- Seals the gap between a mower's chassis and its height-adjustable cutter motor, so that spray can't reach the electronics.
- Datum: the chassis floor, on the motor's axis, heights upward.
- Chassis: a round collar, 90 mm outside, from 0 to 11.
- Motor cup: inside the collar, 78 mm across where the seal can grip it, narrowing downward by 0.7° a side. Above that a flange juts out; its underside is at 62 in the middle setting, with a 1.2 mm fillet.
- The cup moves 20 mm up and 20 mm down from there, without turning.
- Only the cutter's weight, about 13 N, pushes it down.
- Guide posts on two sides leave a radius of 58 mm.
- Wet grass, sun-warmed air, frost. 20,000 a year.

Thirteen newtons must fold it, which calls for thin, soft skin and plenty of length. I choose EPDM of 45 Shore A, which stands weather and frost, pressed in a two-part mould round a core.

Four outward folds, 9 mm deep, lie between the cuffs. Their skin is about 1.1 mm thick, but the first and last flanks thin to 0.7 mm where they meet the cuffs. Along the folds it measures 88 mm, while the gap between the cuffs is 40 mm in the middle and 60 mm at the top, so the rubber unfolds and doesn't stretch. At the bottom eight flanks share 20 mm. The folds reach a radius of 56.3 mm, inside the guide posts.

Both cuffs are 1.7 mm thick and 0.3 mm smaller in radius than their seats, so they grip before a 4.8 mm cable tie closes each. The lower one covers the collar; the upper one ends at 60.8, just under the flange's fillet. A bead at the foot keeps the lower tie from slipping off, and two beads hold the upper tie between them.

The model, in CadQuery:

```python
"""Bellows, in the middle setting. The origin is on the motor's axis, 100 mm below the brief's datum: the chassis floor is at z = 100."""

import math
import cadquery as cq

THIN_BLEND = 1.2
FLOOR_Z = 96
TUB_WALL = 4
FLOOR_TOP = FLOOR_Z + TUB_WALL
CUP_Z = 69
CUP_R = 38
CUP_RIM = 162
COLLAR_R, COLLAR_TOP = 45, 111


def lean(degrees):
    return math.tan(math.radians(degrees))


def tube(bore, outer, z0, z1):
    return cq.Workplane("XY", origin=(0, 0, z0)).circle(outer / 2).circle(bore / 2).extrude(z1 - z0)


CUP_DRAFT = 0.7
FOLD, CUFF_T, STRETCH, BEAD, TIE_W = 9, 1.4, 0.3, 1.5, 4.8  # the bellows is soft enough for the cutter's weight to fold it
CUFF_TOP = CUP_RIM - THIN_BLEND
CUFF_R = CUP_R + (CUP_RIM - 5 - CUP_Z) * lean(CUP_DRAFT)


def bellows_line():
    """The bellows' inside, from the tub's collar to the cup."""
    low, high, folds = COLLAR_TOP + 1, CUP_RIM - 12, 4
    pleats = [(COLLAR_R + FOLD * (k % 2), low + (high - low) * k / (2 * folds)) for k in range(1, 2 * folds)]
    return [(COLLAR_R - STRETCH, FLOOR_TOP), (COLLAR_R - STRETCH, low), *pleats, (CUFF_R - STRETCH, high + 2), (CUFF_R - STRETCH, CUFF_TOP)]


line = bellows_line()
outside = [
    (r + (CUFF_T + STRETCH if k in (0, 1, len(line) - 2, len(line) - 1) else 2.3), z)
    for k, (r, z) in enumerate(line)
]
bellows = cq.Workplane("XZ").polyline(line + outside[::-1]).close().revolve(360, (0, 0, 0), (0, 1, 0))

# beads keep the ties on
for r, z in ((COLLAR_R, FLOOR_TOP), (CUFF_R, CUFF_TOP - BEAD), (CUFF_R, CUFF_TOP - 2 * BEAD - TIE_W)):
    bellows = bellows.union(tube(2 * r + 1, 2 * r + 8.6, z, z + BEAD))

result = bellows
```
